Fitters reach the cables inside a robot's hollow cast arm through windows of up to 62 x 88 mm, and this cover closes one of them against dust and splashes (IP54). The window lies in the middle of a machined pad of 98 x 125 mm with M5 threads at (±38, ±51) from its centre, the longer side along y; a foam gasket between them is squeezed from 3 to 2 mm and pushes back with about 0.03 N/mm². The arm swings at up to 110° a second, and the yearly need is 900.

What settles this cover is how far it bows between its screws, since the gasket has only 1 mm of squeeze to lose. Over the 102 mm span, a 2 mm steel edge strip bows by at most 0.3 mm under the foam's push. At 1 mm the strip would be an eighth as stiff, and the foam would lose most of its squeeze.

So it is a flat 2 mm plate of S235, laser-cut, tumbled to take off the burr, and powder-coated. At 95 x 122 mm it stays inside the pad and laps the window by about 17 mm on every side. The corners are rounded by 10, and the four holes are 5.5 mm for M5.

CAD program (build123d, mm):

```python
"""Window cover."""

import math
from collections import namedtuple
from build123d import *

UP = (0, 0, 1)
NEAR = (0, -1, 0)
FAR = (0, 1, 0)
FRONT = (1, 0, 0)
BACK = (-1, 0, 0)
ORIGIN = (0, 0)
STOCK = 4
LEAD_IN, EDGE_BREAK = 0.8, 0.4
DRILL_POINT, JIG_POINT = 140, 118  # slanted holes are drilled through a jig
CLEAR = {3: 3.4, 4: 4.5, 5: 5.5, 6: 6.6, 8: 9, 10: 11, 12: 13.5, 16: 17.5, 20: 22}
Seat = namedtuple("Seat", "at out d height island fit", defaults=(0, False))  # round cut with its floor at "at"; a fit has a lead-in
Flat = namedtuple("Flat", "at out size")  # milled face at "at"; size: the room that the cutter clears, along x, y and z
Mouth = namedtuple("Mouth", "at out d")  # chamfer round a counterbore in a cast face


def core_size(holes):
    return round((holes.d - holes.pitch) * 10 + 0.01) / 10 if holes.thread else holes.d


def facing(point, out):
    """A place whose z points along out."""
    return Location(Plane(point, x_dir=FRONT if out[0] == 0 else UP if out[2] == 0 else FAR, z_dir=out))


def outline(*corners):
    """A polygon as a face; a third number rounds that corner."""
    if sum(a[0] * b[1] - a[1] * b[0] for a, b in zip(corners, corners[1:] + corners[:1])) < 0:
        corners = corners[::-1]
    points, bends = [Vector(*c[:2]) for c in corners], []
    for k, (corner, p) in enumerate(zip(corners, points)):
        u, v = (points[k - 1] - p).normalized(), (points[(k + 1) % len(points)] - p).normalized()
        r, half = corner[2] if len(corner) > 2 else 0, math.acos(max(u.dot(v), -1)) / 2
        bends.append([p + u * (r / math.tan(half)), p + (u + v).normalized() * (r / math.sin(half) - r), p + v * (r / math.tan(half))] if r else [p])
    edges = []
    for bend, after in zip(bends, bends[1:] + bends[:1]):
        edges += [Edge.make_three_point_arc(*bend)] if len(bend) > 1 else []
        edges.append(Edge.make_line(bend[-1], after[0]))
    return Face(Wire(edges))


def turned(*profile):
    """A solid of revolution about z from (radius, z) corners."""
    return Solid.revolve(Plane.XZ * outline(*profile), 360, Axis.Z)


def rounded_box(centre, width, height, radius):
    with BuildSketch() as sketch:
        with Locations(centre):
            RectangleRounded(width, height, radius)
    return sketch.sketch


def faces_by_edge(part):
    sides = {}
    for face in part.faces():
        for edge in face.edges():
            sides.setdefault(edge, []).append(face)
    return sides


def is_hollow(edge, faces):
    a, b = (face.normal_at(edge @ 0.5) for face in faces)
    return a.dot(b) < 0.96 and faces[0].distance_to(edge @ 0.5 + (b - a * a.dot(b)).normalized() * 0.2) < 0.1


def cutters(features):
    """The room that a list of machined features takes out of a piece."""
    rooms = []
    for f in features:
        if isinstance(f, Flat):
            rooms.append(Pos(*(a + o * s / 2 for a, o, s in zip(f.at, f.out, f.size))) * Solid.make_box(*f.size, Plane([-s / 2 for s in f.size])))
        elif isinstance(f, Seat):
            r, r0, h = f.d / 2, f.island / 2, f.height
            mouth = [(r, h - LEAD_IN), (r + LEAD_IN, h)] if f.fit and not r0 else [(r, h)]
            crown = [(r0 - LEAD_IN, h), (r0, h - LEAD_IN)] if f.fit and r0 else [(r0, h)]
            rooms.append(facing(f.at, f.out) * turned((r0, 0), (r, 0), *mouth, *crown))
        elif isinstance(f, Mouth):
            rooms.append(facing(f.at, f.out) * turned((0, -2 * LEAD_IN), (f.d / 2 - LEAD_IN, -2 * LEAD_IN), (f.d / 2 + 2 * LEAD_IN, LEAD_IN), (0, LEAD_IN)))
        else:
            r = core_size(f) / 2
            top, (sink_d, sink) = STOCK / 2, f.sink or (f.d, 0)
            steps = [(sink_d / 2, top), (sink_d / 2, -sink), (f.d / 2, -sink)] if sink else [(f.d / 2, top)]
            if f.broken:
                steps = [(f.d / 2 + EDGE_BREAK + top, top), (f.d / 2, -EDGE_BREAK)]
            steps += [(f.d / 2, -f.thread), (r, -f.thread)] if 0 < f.thread < f.depth else []
            r = f.d / 2 if f.thread >= f.depth else r
            point = DRILL_POINT if max(map(abs, f.out)) > 0.9999 else JIG_POINT
            hole = turned((0, top), *steps, (r, -f.depth), (0, -f.depth - r / math.tan(math.radians(point / 2))))
            rooms += [facing(spot, f.out) * hole for spot in f.spots]
    return rooms


def rim_wires(part, rim):
    """The outline of a rim's face, then those of its openings."""
    level = [face for face in part.faces().filter_by(GeomType.PLANE) if face.normal_at().dot(Vector(rim.out)) > 0.9999 and abs((face.center() - rim.at).dot(Vector(rim.out))) < 0.01]
    face = min(level, key=lambda face: face.distance_to(rim.at))
    return [face.outer_wire(), *sorted(face.inner_wires(), key=lambda wire: -wire.length)[:rim.openings]]


def rim_edges(part, rims):
    """The square outside edges of these rims."""
    sides, edges = faces_by_edge(part), []
    for edge in dict.fromkeys(edge for rim in rims for wire in rim_wires(part, rim) for edge in wire.edges()):
        a, b = (face.normal_at(edge @ 0.5) for face in sides[edge])
        if a.dot(b) < 0.96 and not is_hollow(edge, sides[edge]):
            edges.append(edge)
    return edges


ARM_WINDOWS = (465, 775)
WINDOW_COVER = (95, 122)


def window_spots(y):
    return [(x, y, z + dz) for z in ARM_WINDOWS for x in (-38, 38) for dz in (-51, 51)]


Sheet = namedtuple("Sheet", "thickness face holes drilled flange span rims", defaults=((), (), None, None, ()))
COVER, LIGHT, BRACKET = 2, 4, 6
BEND_R = {LIGHT: 5, BRACKET: 8}


def pierced(face, holes):
    with BuildSketch() as sketch:
        add(face)
        for x, y, d in holes:
            with Locations((x, y)):
                Circle(d / 2, mode=Mode.SUBTRACT)
    return sketch.sketch


WINDOW_SCREWS = [(x, z - ARM_WINDOWS[0], CLEAR[5]) for x, _, z in window_spots(0)[:4]]
WINDOW_COVER_SHEET = Sheet(COVER, rounded_box(ORIGIN, *WINDOW_COVER, 10), WINDOW_SCREWS)
spec = WINDOW_COVER_SHEET

t = spec.thickness
with BuildPart() as piece:
    extrude(pierced(spec.face, spec.holes), amount=t, dir=UP)
    if spec.flange:
        (y0, y1), outer = spec.span, BEND_R[t] + t
        with BuildSketch(Plane.YZ):
            with Locations((y0, 0)):
                Rectangle(y1 - y0, t, align=Align.MIN)
        revolve(axis=Axis((0, 0, outer), NEAR), revolution_arc=90)
        extrude(Plane((outer, 0, outer), x_dir=UP, z_dir=BACK) * spec.flange, amount=t, dir=BACK)
    if spec.rims:
        chamfer(rim_edges(piece.part, spec.rims), EDGE_BREAK)
    if spec.drilled:
        add(cutters(spec.drilled), mode=Mode.SUBTRACT)

result = piece.part
```
